One gear in our toy dog decides what the dog does: turning one way it drives the legs, turning the other way the head. It does so through two ratchet dogs, one on each side, which must turn with it yet slide 1.7 mm along it.

Datum: the gear's mid-plane on its axis.

- It runs on a 5 mm steel shaft that may turn or stand still.
- Driven at 32:12 by a nylon pinion of 12 teeth, module 0.75, profile shift +0.4, 16.5 mm away, from −2.2 to 3.2 mm.
- Each dog is a nylon disc, 2.2 mm thick, 7.2 mm out at rest. A light spring, 9.6 mm inside and 10.4 mm outside, pushes it outward from a seat 1 mm from the datum.
- Thrust faces stand 11 mm out on both sides.
- The housing's bore has a radius of 13 mm.

Torque reaches 110 mN·m at 120 rpm. Greased; 100,000 a year.

The dogs need a shape that drives and still lets them slide, so a hexagon stands out on each side of the gear. It is 8 mm across flats and 9.2 mm across corners, which just passes inside the 9.6 mm spring. Each hexagon ends at 10.8 mm, 0.2 mm short of its thrust face, so the gear locates itself endwise without washers.

Acetal suits the nylon pinion and dogs, and it slides on steel. Gear and hexagons come out of the mould as one piece.

The teeth have a shift of −0.4 to match the pinion and are 3.6 mm wide. At 110 mN·m they carry 110/12 = 9 N. The tips reach 12.5 mm, inside the 13 mm housing. Within a diameter of 18.5 mm the web is thinned to 2 mm: this forms the spring seats and keeps a thick middle from sinking.

The bore is 5.1 mm at its middle and opens slightly toward both ends, where the two core pins draw out.

The model, in CadQuery:

```python
"""Selector gear."""

import math
import cadquery as cq

LAST_MODULE, SHIFT, BACKLASH = 0.75, 0.4, 0.05  # the last stage keeps a contact ratio of 1.2 with all its bearings' play taken up
SELECTOR_Z = 32
SELECTOR_W = 3.6
SELECTOR_WEB = 2
AXLE_D = 5
HEX = 8
RATCHET_R = 8
RATCHET_FACE = 11
DRAFT = 0.5


def polar(centre, radius, angle):
    return centre[0] + radius * math.cos(math.radians(angle)), centre[1] + radius * math.sin(math.radians(angle))


def gear(teeth, shift, module, z0):
    """An involute outline with a tooth on +x."""
    pitch, angle = module * teeth / 2, math.radians(20)
    base, root, tip = pitch * math.cos(angle), pitch + module * (shift - 1.25), pitch + module * (shift + 1.1)
    middle = (base + tip) / 2

    def involute(a):
        return math.tan(a) - a

    def half(r):
        thickness = module * (math.pi / 2 + 2 * shift * math.tan(angle)) - BACKLASH
        return math.degrees(thickness / (2 * pitch) + involute(angle) - involute(math.acos(min(base / r, 1))))

    def point(r, side, n):
        return polar((0, 0), r, 360 * n / teeth + side * half(r))

    outline = cq.Workplane("XY", origin=(0, 0, z0)).moveTo(*point(root, -1, 0))
    for k in range(teeth):
        if k:
            outline = outline.lineTo(*point(root, -1, k))
        outline = (
            outline.lineTo(*point(base, -1, k))
            .threePointArc(point(middle, -1, k), point(tip, -1, k))
            .lineTo(*point(tip, 1, k))
            .threePointArc(point(middle, 1, k), point(base, 1, k))
            .lineTo(*point(root, 1, k))
        )
    return outline.close()


web_face = cq.Workplane("XY", origin=(0, 0, SELECTOR_WEB / 2))
recess = web_face.circle(RATCHET_R + 1.25).extrude((SELECTOR_W - SELECTOR_WEB) / 2)
hexagon = web_face.polygon(6, 2 * HEX / math.sqrt(3)).extrude(RATCHET_FACE - 0.2 - SELECTOR_WEB / 2, taper=DRAFT)

# the bore widens from the middle toward both ends
bore_r = (AXLE_D + 0.1) / 2
mouth_r = bore_r + RATCHET_FACE * math.tan(math.radians(DRAFT))
bore = (
    cq.Workplane("XZ")
    .polyline([(0, -RATCHET_FACE), (mouth_r, -RATCHET_FACE), (bore_r, 0), (mouth_r, RATCHET_FACE), (0, RATCHET_FACE)])
    .close()
    .revolve(360, (0, 0), (0, 1))
)

selector = (
    gear(SELECTOR_Z, -SHIFT, LAST_MODULE, -SELECTOR_W / 2)
    .extrude(SELECTOR_W)
    .cut(recess)
    .cut(recess.mirror("XY"))
    .union(hexagon)
    .union(hexagon.mirror("XY"))
    .cut(bore)
)

result = selector
```
